Back half of a charger's sealed oval head, holding 400 V gear. Origin: oval's centre on the steel mounting plate; y up, z forward, millimetres. End arcs centre on (0, ±76).

- **Plate:** four M6, (±78, ±135); foam seal needs a 2 mm gap.
- **Cover:** meets at z 96; eight M4 on radius 149. Its 2.1 tongue, radius 142, squeezes a 4 mm cord to 2.9.
- **Socket:** M4 posts from z 16.5, (±50, −62), (0, −116).
- **Device brackets:** M4, z 9, x ±67 and ±118, y −30 and 80.
- **Power board:** z 14, (±25, −21), (±44, 62), (±60, 177).
- **Terminal rail:** z 16, (−60 and −110, −96).
- **Sensor:** z 14, (82.5 ± 26, −88).
- **Cable tie anchor:** z 14, (50, −117).
- **Side openings:** 62 deep, 78 high, at y 25, z 47; four M3 screws round each, y −24 and 74, z 20 and 74.
- **Glands:** M32, M25 at x −26, 30, y −153, z 21, pointing 45° down and back.
- **Vent** M12, (108, −120); **drain hose**, (76, −166).

Leaning 500 N at y 233; plug push 100 N; plug pull 111 N per upper post; screwdriver push 80 N on a device's top pole. IP54, IK10, −35 to +55 °C. 20,000 yearly.

So many seats at fixed places call for one moulding. Flame-retardant polycarbonate stands blows and frost, and suits a housing round live parts.

Walls are 3 mm with 2° draft, and most ribs are 1.8 mm, to limit sink marks. Two side cores form the side openings. The gland holes stand at 45° to the mould's draw, so they need a slanting core as well, or are bored after moulding.

The back stands 2 mm off the plate, for the foam seal. Bosses bridge that gap. Those behind the socket's posts carry the push of a plug straight to the steel. Leaning pulls each upper M6 insert with 500 × 368 / 270 / 2 = 341 N, so these sit in gusseted bosses 14 mm across. Their seats are closed towards the inside, and let no water in.

The rim's groove is 4.1 mm wide and 5 mm deep; less the 2.1 mm tongue, that leaves the cord 2.9 mm. The cover's screws lie outside it, in a flange of radius 154.

A pocket in the back, 98 mm wide, has an upper wall that leans 45°. The glands go through that wall, with their locknuts in the pocket, and point down the post, so the stiff supply cable needs no sharp bend.

The model, in build123d:

```python
"""Rear tub."""

from math import cos, radians, sin, tan
from build123d import *

def polar(radius, angle, x=0, y=0):
    return x + radius * cos(radians(angle)), y + radius * sin(radians(angle))


def corners(dx, dy, y=0):
    return [(sx * dx, y + sy * dy) for sy in (-1, 1) for sx in (-1, 1)]


def both_sides(half):
    """A closed outline from its right half."""
    return half + [(-x, *rest) for x, *rest in reversed(half) if x]


M3_CLEAR = 3.4
INSERT_SEAT = 6.8  # depth of a blind seat for an insert of 6
HEAD_R = 157.5
HEAD_STRAIGHT = 152
HEAD_H = 460
ARC_Y = HEAD_STRAIGHT / 2
CHIN_Y = ARC_Y + HEAD_R - HEAD_H  # the oval is cut flat at the bottom
WALL = 3
DRAFT = 1
TUB_DRAFT = 2
BORE_DRAFT = 0.6
BACK_Z, SPLIT_Z, TUB_R = 2, 96, 141  # tub
FLOOR_Z = BACK_Z + WALL
FLANGE_R, FLANGE_CHIN_Y = 154, CHIN_Y + 3.5
GROOVE_R = 142
GROOVE_W = 4.1
GROOVE_DEPTH = 5
SCREW_R = 149
COVER_SCREWS = [polar(SCREW_R, s * a, y=s * ARC_Y) for s in (-1, 1) for a in (0, 60, 120, 180)]
WALL_RIBS = [(s * ARC_Y, s * a) for s in (-1, 1) for a in range(30, 151, 20)]
FLANGE_RIBS = [(s * ARC_Y, s * a) for s in (-1, 1) for a in (15, 45, 72, 108, 135, 165)]
RIB_T, RIB_H, GUSSET_L = 1.8, 3, 6
CROSS_RIBS_Y, CROSS_RIB_L, LONG_RIB_Y, LONG_RIB_L = (105, 160), 184, 35, 310  # on the tub's floor
ROOT_R, CORNER_R = 0.7, 1.5  # inside corners at ribs and bosses, and between walls
MOUNTS, MOUNT_BOSS, MOUNT_DEPTH, SPRUE_D = corners(78, 135), 14, 14, 9  # M6 inserts
BOSS_Z = 14  # top of the floor's screw bosses
SMALL_BOSS, SMALL_PILOT, LARGE_BOSS, LARGE_PILOT, PILOT_DEPTH = 6.4, 2.3, 8.2, 3.1, 9.2
POCKET_W, POCKET_BOTTOM, POCKET_TOP, POCKET_R, POCKET_Z = 98, -195, -133, 14, 41
ENTRY_Y, ENTRY_Z, ENTRY_LEAN = -153, 21, 45  # the pocket's upper wall leans, so that the cables come up the column in a bend of R200
SUPPLY_X = -26
DATA_X = 30
GLAND_PLAY = 0.3
BREATHER_AT = (108, -120)
BREATHER_D = 12
DRAIN_AT = (76, -166)
NIPPLE_Z = 18
NIPPLE_D, DRAIN_D = 6.2, 3.4  # the nipples stretch the drain hose by a fifth
RAIL_H = 7.5
RAIL_SLOT_PITCH = 25
BAY_Y, BAY_Z, BAY_X = 25, 47, 64.5  # meter on the right and breaker on the left, each facing its side wall
BRACKET_X = BAY_X - RAIL_H
BRACKET_Z = 9
BRACKET_ROWS, BRACKET_SCREW_Y = (10, 61), 55
BRACKET_FEET = [at for x in BRACKET_ROWS for at in corners(BRACKET_X + x, BRACKET_SCREW_Y, BAY_Y)]
POLE = 18
MOUTH_Z = 18
POLE_SCREW_Y = 35
POLES = [(k - 1.5) * POLE for k in range(4)]
TERMINAL_AT = (-85, -96)
TERMINAL_RAIL_Z = 16
SENSOR_AT = (BAY_X + MOUTH_Z, -88)
SENSOR_FEET = 26
ANCHOR_AT = (50, -117)
COIL_CHANNEL_X = 25
POWER_SCREWS = [(s * x, y) for x, y in ((COIL_CHANNEL_X, -21), (44, 62), (60, 177)) for s in (-1, 1)]
POWER_PROPS = [(-COIL_CHANNEL_X, 30), (COIL_CHANNEL_X, 30), (0, 137), (0, 181), (-65, 120), (65, 120)]
SOCKET_Y, SOCKET_Z = -ARC_Y, 125
RECESS_Z = 121
SOCKET_POSTS, POST_L, POST_BOSS = [(-50, 14), (50, 14), (0, -40)], 95, 9.4
BODY_FLANGE_T = 3
BODY_FOAM_GAP = 3.5
BODY_FLANGE_Z = RECESS_Z - WALL - BODY_FOAM_GAP - SOCKET_Z
POST_Z = SOCKET_Z + BODY_FLANGE_Z - BODY_FLANGE_T - POST_L
SIDE_OPENING_R = 4
SIDE_DRAFT = TUB_DRAFT + BORE_DRAFT
SIDE_OPENING = (2 * (POLES[-1] + SIDE_OPENING_R), 2 * (POLE_SCREW_Y + SIDE_OPENING_R))
SIDE_SCREWS = corners(27, 49)
SIDEWAYS = Plane((0, 0, 0), x_dir=(0, 0, 1), z_dir=(1, 0, 0)).location
ENTRY = Pos(0, ENTRY_Y, ENTRY_Z) * Rot(-ENTRY_LEAN, 0, 0)  # in the head's frame: the leaning wall's outside, with z into the tub
GLANDS = {32: ENTRY * Pos(SUPPLY_X, 0), 25: ENTRY * Pos(DATA_X, 0)}


def tub_radius(z):
    """The outside of the tub's drafted wall."""
    return TUB_R - (SPLIT_Z - z) * tan(radians(TUB_DRAFT))


ON_WALL = Pos(tub_radius(BAY_Z), 0, BAY_Z) * Rot(0, TUB_DRAFT, 0) * SIDEWAYS
SIDES = [Pos(0, BAY_Y) * Rot(0, 0, a) * ON_WALL for a in (0, 180)]  # in the head's frame, on the walls' outer faces
CUT = Mode.SUBTRACT
UPRIGHT = (Align.CENTER, Align.CENTER, Align.MIN)


def rounded(size, radius=0, plane=Plane.XY, at=(0, 0)):
    with BuildSketch(plane) as sketch:
        with Locations(at):
            RectangleRounded(*size, radius) if radius else Rectangle(*size)
    return sketch.sketch


def round_corners(sketch, points):
    for x, y, radius in (p for p in points if len(p) == 3):
        fillet(sketch.vertices().sort_by_distance((x, y, 0))[0], radius)


def profile(points, plane=Plane.XY):
    """A polygon; a third number rounds that corner."""
    flat = [p[:2] for p in points]
    clockwise = sum(a[0] * b[1] - a[1] * b[0] for a, b in zip(flat, flat[1:] + flat[:1])) < 0
    with BuildSketch(plane) as sketch:
        Polygon(*(flat[::-1] if clockwise else flat), align=None)
        round_corners(sketch, points)
    return sketch.sketch


def post(d, z0, z1, at=((0, 0),), draft=0, mode=Mode.ADD):
    """Round bosses or holes, d across at z0, narrowing toward z1."""
    radii = [d / 2, d / 2 - abs(z1 - z0) * tan(radians(draft))]
    with Locations(*[(x, y, min(z0, z1)) for x, y in at]):
        if draft:
            Cone(*(radii if z1 > z0 else radii[::-1]), abs(z1 - z0), align=UPRIGHT, mode=mode)
        else:
            Cylinder(d / 2, abs(z1 - z0), align=UPRIGHT, mode=mode)


def hole(d, z0, z1, at=((0, 0),), draft=0):
    post(d, z0, z1, at, draft, CUT)


def pad(size, z0, z1, at=(0, 0), radius=0, draft=0, mode=Mode.ADD):
    """A rectangular pad, rib or pocket of that size at z0, narrowing toward z1."""
    plane = Plane((*at, z0), x_dir=(1, 0, 0), z_dir=(0, 0, z1 - z0))
    extrude(rounded(size, radius, plane), abs(z1 - z0), taper=draft, mode=mode)


def level(part, z):
    """The flat faces at that height, the largest last."""
    return part.faces().filter_by(Plane.XY).filter_by_position(Axis.Z, z - 0.01, z + 0.01).sort_by(SortBy.AREA)


def blend(edges, radius):
    fillet(sorted(edges, key=lambda edge: [round(v, 3) for v in edge @ 0.5]), radius)


def blend_roots(part, z, radius=ROOT_R):
    """Rounds the foot of all that stands on that level."""
    floors = level(part, z)
    blend(floors.edges() - floors[-1].outer_wire().edges(), radius)


def gusset(points):
    """A rib with that outline in x and z; it thins away from its first point."""
    root, tip = points[0][1], max((z for _, z, *_ in points), key=lambda z: abs(z - points[0][1]))
    taper = both_sides([(RIB_T / 2, root), (RIB_T / 2 - abs(tip - root) * tan(radians(BORE_DRAFT)), tip)])
    with BuildPart() as part:
        extrude(profile(points, Plane.XZ), RIB_T, both=True)
        extrude(profile(taper, Plane.YZ), HEAD_R, both=True, mode=Mode.INTERSECT)
    return part.part


def round_oval(feature, places):
    """Copies at a centre of the oval and an angle."""
    with Locations(*[Location((0, y, 0), (0, 0, a)) for y, a in places]):
        add(feature)


def screw_bosses(at, root, top, d=SMALL_BOSS, pilot=SMALL_PILOT, depth=PILOT_DEPTH):
    post(d, top, root, at, -DRAFT)
    hole(pilot + 0.1, top, top + (depth if root > top else -depth), at, BORE_DRAFT)


def carried_round(section):
    """A section carried round the head: two half turns and two straights."""
    with BuildPart() as part:
        revolve(section, Axis((0, ARC_Y, 0), (0, 0, 1)), 180)
        extrude(section, HEAD_STRAIGHT, dir=(0, -1, 0))
        add(part.part.rotate(Axis.Z, 180))
    return part.part


def oval(points):
    """The same for an outline of radius and z."""
    return carried_round(profile(points, Plane.XZ.offset(-ARC_Y)))


def side_core():
    """The opening and the screw holes in a side wall, whose outer face is z = 0."""
    with BuildPart() as part:
        pad(SIDE_OPENING, -WALL, 1, radius=SIDE_OPENING_R, draft=-SIDE_DRAFT)
        post(M3_CLEAR, -WALL, 1, SIDE_SCREWS, -SIDE_DRAFT)
    return part.part


def entry_outline(margin, z, bottom=POCKET_BOTTOM):
    x = POCKET_W / 2 + margin
    return profile(both_sides([(x, bottom - margin, POCKET_R + margin), (x, POCKET_TOP + margin, 1 + margin / 2)]), Plane.XY.offset(z))


def entry_pocket(wall=0):
    """The room in the tub's back that takes the glands' locknuts; with a wall, its shape inside the tub."""
    with BuildPart() as part:
        extrude(entry_outline(wall, BACK_Z + wall), POCKET_Z - BACK_Z, taper=TUB_DRAFT)
        split(bisect_by=Plane(ENTRY).offset(wall), keep=Keep.BOTTOM)
        roof = part.faces().filter_by(lambda face: face.normal_at().Z > 0.5)
        blend(roof.edges() - level(part, BACK_Z + wall).edges(), CORNER_R + wall / 2)
    return part.part


groove_in, groove_out, groove_z = GROOVE_R - GROOVE_W / 2, GROOVE_R + GROOVE_W / 2, SPLIT_Z - GROOVE_DEPTH
under, flange_back = groove_z - 2.5, SPLIT_Z - WALL
section = [(0, BACK_Z), (tub_radius(BACK_Z), BACK_Z, 2 * WALL), (tub_radius(under), under, CORNER_R), (groove_out + 2.4, under, CORNER_R),
           (groove_out + 2.6, flange_back, ROOT_R), (FLANGE_R, flange_back), (FLANGE_R, SPLIT_Z),
           (groove_out + 0.1, SPLIT_Z), (groove_out, groove_z, ROOT_R), (groove_in, groove_z, ROOT_R), (groove_in - 0.1, SPLIT_Z),
           (TUB_R - WALL, SPLIT_Z), (tub_radius(FLOOR_Z) - WALL, FLOOR_Z, WALL), (0, FLOOR_Z)]
rail_feet = [(TERMINAL_AT[0] + s * RAIL_SLOT_PITCH, TERMINAL_AT[1]) for s in (-1, 1)]
sensor_feet = [(SENSOR_AT[0] + s * SENSOR_FEET, SENSOR_AT[1]) for s in (-1, 1)]
post_feet = [(x, y + SOCKET_Y) for x, y in SOCKET_POSTS]
with BuildPart() as wall_rib:
    loft([rounded((length, t), 0, Plane.XY.offset(z), (tub_radius(z) - 2 - length / 2, 0))
          for length, t, z in ((8, 2.4, FLOOR_Z - 0.5), (3, 1, SPLIT_Z - 14))])
with BuildPart() as part:
    add(oval(section))
    split(bisect_by=Plane.XZ.offset(-FLANGE_CHIN_Y), keep=Keep.BOTTOM)
    add(entry_pocket(WALL))
    add(entry_pocket(), mode=CUT)
    # Floor ribs, screw bosses, and the nipple for the socket's drain hose
    for x in (-COIL_CHANNEL_X, COIL_CHANNEL_X):
        pad((RIB_T, LONG_RIB_L), FLOOR_Z, FLOOR_Z + RIB_H, (x, LONG_RIB_Y), draft=DRAFT)
    for y in CROSS_RIBS_Y:
        pad((CROSS_RIB_L, RIB_T), FLOOR_Z, FLOOR_Z + RIB_H, (0, y), draft=DRAFT)
    for length, (_, y) in zip((CROSS_RIB_L, 3 * COIL_CHANNEL_X), post_feet[1:]):  # brace the socket's posts
        pad((length, RIB_T), FLOOR_Z, BOSS_Z - 1, (0, y), draft=DRAFT)
    for at in corners(BRACKET_X + sum(BRACKET_ROWS) / 2, BRACKET_SCREW_Y, BAY_Y):  # tie the two bosses under each bracket's foot
        pad((BRACKET_ROWS[1] - BRACKET_ROWS[0], RIB_T), FLOOR_Z, FLOOR_Z + RIB_H, at, draft=DRAFT)
    screw_bosses([*POWER_SCREWS, *POWER_PROPS, *sensor_feet, ANCHOR_AT], FLOOR_Z, BOSS_Z)
    screw_bosses(rail_feet, FLOOR_Z, TERMINAL_RAIL_Z, LARGE_BOSS, LARGE_PILOT, 11)
    post(NIPPLE_D, FLOOR_Z, NIPPLE_Z, [DRAIN_AT], BORE_DRAFT)
    # Gusseted feet for the mounting inserts
    post(MOUNT_BOSS, BACK_Z, 0, MOUNTS, 3)
    post(MOUNT_BOSS, FLOOR_Z, MOUNT_DEPTH + WALL, MOUNTS, DRAFT)
    with Locations(*MOUNTS), Locations(Rot(0, 0, 0), Rot(0, 0, 90)):
        add(gusset(both_sides([(MOUNT_BOSS / 2 + GUSSET_L, FLOOR_Z), (MOUNT_BOSS / 2 - 1, MOUNT_DEPTH)])))
    post(POST_BOSS, POST_Z, FLOOR_Z, post_feet, -DRAFT)
    post(POST_BOSS, BRACKET_Z, FLOOR_Z, BRACKET_FEET, -DRAFT)
    post(POST_BOSS, BACK_Z, 0, post_feet + BRACKET_FEET, 3)  # pass the push of the plug and of the brackets' heels on to the head plate; the four at x ±118 lie beyond its edge, and only back their inserts' seats
    post(SPRUE_D, BACK_Z, 0, draft=20)  # stub of the sprue
    blend_roots(part, FLOOR_Z)
    blend_roots(part, BACK_Z, 1)
    hole(SPRUE_D - 2, FLOOR_Z, WALL, draft=45)
    # Ribs inside the round ends and under the flange
    round_oval(wall_rib.part, WALL_RIBS)
    round_oval(gusset([(groove_out + 1, flange_back + 1), (FLANGE_R - 0.5, flange_back + 1), (TUB_R - 2, SPLIT_Z - 25),
                       (TUB_R - 2, under + 1), (groove_out + 1, under + 1)]), FLANGE_RIBS)
    # Seats of the inserts, whose knurls melt in
    hole(6.9, 0, MOUNT_DEPTH, MOUNTS, BORE_DRAFT)
    post(9.4, flange_back, SPLIT_Z - 12.5, COVER_SCREWS, DRAFT)
    hole(5, SPLIT_Z, SPLIT_Z - 10.5, COVER_SCREWS, BORE_DRAFT)
    hole(5, POST_Z, WALL, post_feet, BORE_DRAFT)
    hole(5, BRACKET_Z, BRACKET_Z - INSERT_SEAT, BRACKET_FEET, BORE_DRAFT)
    # Gland holes M32 and M25, one of M12 for the breather, and the drain
    for thread, place in GLANDS.items():
        with Locations(place):
            hole(thread + GLAND_PLAY, 0, WALL)
    hole(BREATHER_D + GLAND_PLAY, BACK_Z, FLOOR_Z, [BREATHER_AT])
    hole(DRAIN_D, BACK_Z, NIPPLE_Z, [DRAIN_AT], BORE_DRAFT)
    # Openings for the meter window and the breaker door, each on a side core
    with Locations(*SIDES):
        add(side_core(), mode=CUT)

result = part.part
```
